A walking robot's thigh swings through 130° on two short stub axles, one on each side of an aluminium hip block, and this part is one of them. The block has a 14.00 mm reamed hole, 22.4 mm deep from a flat 23 mm boss; the thigh carries a PTFE-lined bush of 14 mm bore, 8 mm long, whose 22 mm flange faces the boss at a distance of 2.05 mm. The drive's peak puts about 9 kN across the bush, the joint must not drift sideways, and 80 are needed a year.

The load acts at the middle of the bush, 6 mm out from the boss: 9,000 N × 6.05 mm on a 14 mm pin makes about 200 MPa in bending. That suits quenched and tempered 42CrMo4, turned from bar and blackened.

The inner end is 14.04 mm, a press fit in the reamed hole, and 21 mm long, so it stops short of the hole's end. A collar 23 mm across and 2 mm thick seats on the boss. It sets the pressing depth and gives the bush's flange a steel face to run on, with 0.05 mm of end play.

The journal is 13.97 mm, which leaves 0.03 mm in the bush, and ends level with it. Pressure on the lining stays under 90 MPa. Both ends have a 0.6 mm chamfer to lead them in.

CAD program (CadQuery, mm):

```python
"""Hip trunnion. Pressed into the hip block until its collar seats on the boss, z = 0; the bush's flange runs on the collar's other face"""

import cadquery as cq

SLIP = 0.03
PRESS = 0.04
LINK_T = 7
HIP_PIN, TRUNNION_L = 14, 21  # nominal diameter; how far the trunnion is pressed in
TRUNNION_COLLAR = (23, 2)


(collar, thick), tight, journal = TRUNNION_COLLAR, HIP_PIN + PRESS, HIP_PIN - SLIP
end = thick + 1 + LINK_T

result = (
    cq.Workplane("XY")
    .circle(tight / 2)
    .extrude(-TRUNNION_L)
    .faces("<Z")
    .edges()
    .chamfer(0.6)
    .faces(">Z")
    .workplane()
    .circle(collar / 2)
    .extrude(thick)
    .faces(">Z")
    .edges()
    .chamfer(0.3)
    .faces(">Z")
    .workplane()
    .circle(journal / 2)
    .extrude(end - thick)
    .faces(">Z")
    .edges()
    .chamfer(0.6)
)
```
